On each flank of a rover a fan blows out through a flat grille, which sits at the bottom of a shallow recess. Branches and kerbs would break it. A frame has to keep them off.

- Recess outline, in mm from its lower front corner, x rearward and z up: (0, 0), (15, 81), (51, 81), (47, 39), (9, -3). The grille has this outline too.
- The grille's face lies 4 mm below the surrounding surface.
- Its air slots fill the area from x 20 to 42 and z 44 to 72, and must stay open.
- Anything flat that rubs along the flank must stay at least 8 mm from the grille.
- The right flank is the mirror image of the left. One piece for both would save stock.
- Rain and mud. 80 a year, two to a rover.

The frame follows the outline of the recess and stands on the grille. At 9 mm high it keeps a flat obstacle 9 mm from the grille, and it rises 5 mm above the surface around the recess.

Its outer edge lies 1.5 mm inside the grille's outline, so it drops in without rubbing on the recess. The wall is 2.5 mm thick. The inner edge is therefore 4 mm inside the outline and leaves every air slot open.

The section is the same over the whole height, with two flat faces. Turned over, the piece becomes its own mirror image, so one shape serves both flanks and either face can be bonded down.

PA12, sintered and dyed. Under the glue, paint would let go before the bond does. Nylon gives a little under a knock, and the five-sided outline needs no tool.

CAD program (CadQuery, mm):

```python
"""Pod rim: the frame that stands on the grille.

x is rearward and y is up (the brief's z); the recess's lower front corner is at (115, 265). The piece lies flat on z = 0.
POD_FLOOR (the grille's back) and POD_RIM_Y (the frame's outer face) are places across the rover, outward negative.
"""

import cadquery as cq

POD_MOUTH = [(115, 265), (130, 346), (166, 346), (162, 304), (124, 262)]
POD_FLOOR = -141
POD_RIM_Y = -152
GRILLE_T = 2

POD_RIM_T = POD_FLOOR - GRILLE_T - POD_RIM_Y

opening = cq.Workplane("XY").polyline(POD_MOUTH).close().offset2D(-4, "intersection").extrude(POD_RIM_T)
rim = (
    cq.Workplane("XY")
    .polyline(POD_MOUTH)
    .close()
    .offset2D(-1.5, "intersection")
    .extrude(POD_RIM_T)
    .cut(opening)
)

result = rim
```
